Two of these links hold the top of each solid axle in a racing truck. They converge on the axle and also keep it from moving sideways.

What the link has to meet:
- Ball centres 108.3 mm apart
- A plastic rod end at each end: M4 internal thread, 10 mm deep, end face 17 mm from the ball's centre and 6.5 mm in diameter
- Each link lies 14.2° from the truck's centre line
- A side load of 270 N on the axle, shared by the pair, both ways
- Stones and grit thrown up by the wheels
- 40 a year

The angle multiplies the side load. Each link sees 270 / (2 sin 14.2°) = 550 N, in tension or compression.

A plain turned rod in 6061-T6 is enough. The body is 6.5 mm in diameter, flush with the rod ends, so there is no step to catch stones. It buckles only at π² × 69,000 × 87.6 / 108.3² = 5.1 kN, nine times the load.

I turn the M4 studs in one piece with the rod. Each is 9.5 mm long, which leaves 0.5 mm at the bottom of the rod end's thread and engages about two diameters in the plastic. A relief next to the shoulder lets the rod end seat squarely. That 2.95 mm neck is the weakest section, at 550 / 6.8 = 81 MPa. Both ends are alike, so the link fits either way round.

The model, in build123d:

```python
"""Upper link."""

from build123d import *

WHEELBASE = 358
TYRE_D = 150
AXLE_X, AXLE_Z = WHEELBASE / 2, TYRE_D / 2
PLATE_Y = 39
PITCH = {2: 0.4, 3: 0.5, 4: 0.7}
FIN_HALF = 5.5
BALL_L = 7
ROD_END_L = 17
STUD_L = 9.5
BALL_OFF = BALL_L / 2
UPPER_FRAME, UPPER_AXLE = Vector(65, PLATE_Y - BALL_OFF, 114), Vector(-9, FIN_HALF + BALL_OFF, 37.5)
AXLE_AT = Vector(AXLE_X, 0, AXLE_Z)
UPPER_L = (AXLE_AT + UPPER_AXLE - UPPER_FRAME).length
ROD_D = 6.5


def section(*corners):
    """The half section of a round piece from its corners (diameter, z); a third number chamfers that corner."""
    points, flat = [], [Vector(c[0] / 2, c[1]) for c in corners]
    for k, corner in enumerate(corners):
        sides = (flat[k - 1], flat[(k + 1) % len(flat)])
        points += [flat[k] + (side - flat[k]).normalized() * corner[2] for side in sides] if len(corner) > 2 else [flat[k]]
    with BuildSketch(Plane.XZ) as sketch:
        with BuildLine():
            Polyline(*points, close=True)
        make_face()
    return sketch.sketch


STUD_RELIEF, STUD_NECK = 2 * PITCH[4], 4 - 1.5 * PITCH[4]
length = UPPER_L

tip, relief = ROD_END_L - STUD_L, ROD_END_L - STUD_RELIEF
end = [(0, tip), (4, tip, 0.4), (4, relief), (STUD_NECK, relief), (STUD_NECK, ROD_END_L), (ROD_D, ROD_END_L, 0.2)]
with BuildPart() as link:
    revolve(section(*end, *((c[0], length - c[1], *c[2:]) for c in end[::-1])))

result = link.part
```
